A sunshade arm on the trolley swings by hand through 203 degrees and must stay where it is put. This is the pin it turns on.

Distances run outward from the end of a 16 mm square aluminium bar, tapped M6 with 15 mm of thread. The arm is 3 mm thick with a reamed 10 mm eye, its middle 5.5 mm out. A nylon washer, 20 x 2, lies on each face. Outside them come a 3 mm steel washer, disc springs set to 4.3 mm, a second such washer, a plain one of 1.6 mm and an M6 locknut. The steel washers' holes are 10.2 mm with flats 8.2 mm apart; they must not turn.

The springs press with 500 N, and the hinge drags with about 1.2 N m. The nut should be able to take up 1 mm of wear. Rain reaches it. 20 a year.

If the arm's turning reached the nut, the setting would drift. So the pin has two flats, 8 mm across, from 8 to 17.8 mm out, which hold both steel washers still. The same flats take a spanner to screw the pin home, tighter than the 1.2 N m of drag.

It is turned from stainless 303, since rust would change the friction. A flange of 20 x 2 mm seats on the bar and gives the first nylon washer a full face. The journal is 9.94 mm, which leaves 0.06 mm in the eye.

The journal's shoulder ends 1.5 mm inside the outer steel washer, so the nut presses on the springs and never on the shoulder. The flats begin 1 mm inside the inner steel washer, and that is the wear the nut can take up: its thread begins 1.1 mm inside its first position, which is enough. At the thread's 4.5 mm relief, 500 N gives 31 N/mm2.

CAD program (build123d, mm):

```python
"""Shade pin. It is screwed home in the bar by its flats, which then keep the steel washers, and so the nut, from turning with the rod."""

from build123d import *

RUNNING = 0.06
LEAD_IN = 0.5
RELIEF_D = {6: 4.5, 8: 6.2}  # behind a turned thread
TUBE_WALL = 1.5
ROD_EYE = 10
HINGE_D, HINGE_FLANGE_T, HINGE_STUD, HINGE_THREAD_L, HINGE_FLATS = 20, 2, 13, 12, 8
FRICTION_WASHER = (10.5, HINGE_D, 2)
KEYED_T = 3
DISC_FREE = 1.35
DISC_TRAVEL = 0.55
DISCS = 4
DISC_SET = DISC_FREE - DISC_TRAVEL / 2
FRICTION_Z = (HINGE_FLANGE_T, HINGE_FLANGE_T + FRICTION_WASHER[2] + 2 * TUBE_WALL)
DISC_Z = FRICTION_Z[1] + FRICTION_WASHER[2] + KEYED_T
KEYED_Z = (DISC_Z - KEYED_T, DISC_Z + DISCS * DISC_SET)
FLATS_Z = (KEYED_Z[0] - 1, KEYED_Z[1] + KEYED_T / 2)  # the nut never meets the shoulder: it can take up 1 mm of wear
LOW = (Align.CENTER, Align.CENTER, Align.MIN)


def outline(corners):
    """A polygon from (u, v) or (u, v, corner radius)."""
    points = [c[:2] for c in corners]
    turning = sum(a[0] * b[1] - a[1] * b[0] for a, b in zip(points, points[1:] + points[:1]))
    with BuildSketch(mode=Mode.PRIVATE) as shape:
        Polygon(*(points if turning > 0 else points[::-1]), align=None)
        for corner in corners:
            if len(corner) > 2:
                fillet(shape.vertices().sort_by_distance((*corner[:2], 0))[0], corner[2])
    return shape.sketch


def turned(corners, axis=Axis.Z, mode=Mode.ADD):
    """Revolves (radius, place along the axis) about Z or Y."""
    revolve((Plane.XZ if axis == Axis.Z else Plane.XY) * outline(corners), axis, mode=mode)


def threaded_end(shoulder, length, d=8):
    """A threaded end behind a shoulder, with its relief and lead-in."""
    r, relief = d / 2, RELIEF_D[d] / 2
    return [(relief, shoulder), (relief, shoulder + 2), (r, shoulder + 2), (r, shoulder + length - 1), (r - 1, shoulder + length), (0, shoulder + length)]


r, flange, shoulder = (ROD_EYE - RUNNING) / 2, HINGE_D / 2, FLATS_Z[1]
stud = [(x, -z) for x, z in threaded_end(0, HINGE_STUD, 6)[::-1]]
with BuildPart() as pin:
    turned([*stud, (flange, 0), (flange, HINGE_FLANGE_T), (r, HINGE_FLANGE_T), (r, shoulder - LEAD_IN), (r - LEAD_IN, shoulder), *threaded_end(shoulder, HINGE_THREAD_L, 6)])
    with Locations(*[(0, v * (HINGE_FLATS / 2 + 1), FLATS_Z[0]) for v in (-1, 1)]):
        Box(ROD_EYE, 2, shoulder - FLATS_Z[0], align=LOW, mode=Mode.SUBTRACT)

result = pin.part
```
